Three kinds of shaft end on a grinding robot need the same retaining plate, held by one M16 hexagon screw on the axis:

- four tool spindles: a hub with a 38 mm bore stands 1 mm beyond the shaft's end; the plate lies inside a coupling with a 70 mm hole
- the motor: a pinion with a 42 mm bore and 60 mm outside, also 1 mm beyond the end; gear thrust is up to 1.3 kN
- the head's roll shaft, 50 mm: the plate seats on the shaft's end and must overlap a bush flange 66 mm across.

The screw can pull 70 kN when fully tightened. The spindle ends see wet concrete dust. Six per machine make 600 a year.

One diameter has to work in all three places. It must overlap the 50 mm shaft and pass the coupling's 70 mm hole. 60 mm does both: it reaches 5 mm past the roll shaft all round and matches the pinion's outside.

A plain disc turned from C45 bar is enough, with a 17.5 mm hole for the M16 screw, chamfered edges and zinc plating against the wet dust.

The thickness is 8 mm. Gear thrust of 1.3 kN is nothing to it; tightening is the hard case. Over the 42 mm bore, the screw's full 70 kN acts on an arm of about 11.4 mm: 70,000 × 11.4 / π = 254 N m, on a section of 453 mm³. That is about 560 MPa, past the steel's yield of about 305 MPa, so the tightening torque must be set lower: 80 N m on the drawing, to be proved by test. With a torque factor of 0.2 the screw then pulls 80 / (0.2 × 0.016) = 25,000 N, 19 times the gear thrust, and the plate sees 200 MPa. On slippery threads, at 0.14, it is 36 kN and 286 MPa, still under yield. Thread lock, not full preload, then has to keep the screw in place.

The part in CadQuery (millimetres):

```python
"""End washer."""

import cadquery as cq

WASHER_OUT, WASHER_IN = 60, 17.5
thickness = 8
edge = 0.5

round_piece = (
    cq.Workplane("XY")
    .circle(WASHER_OUT / 2)
    .circle(WASHER_IN / 2)
    .extrude(thickness)
    .edges("%CIRCLE")
    .chamfer(edge)
)

result = round_piece
```
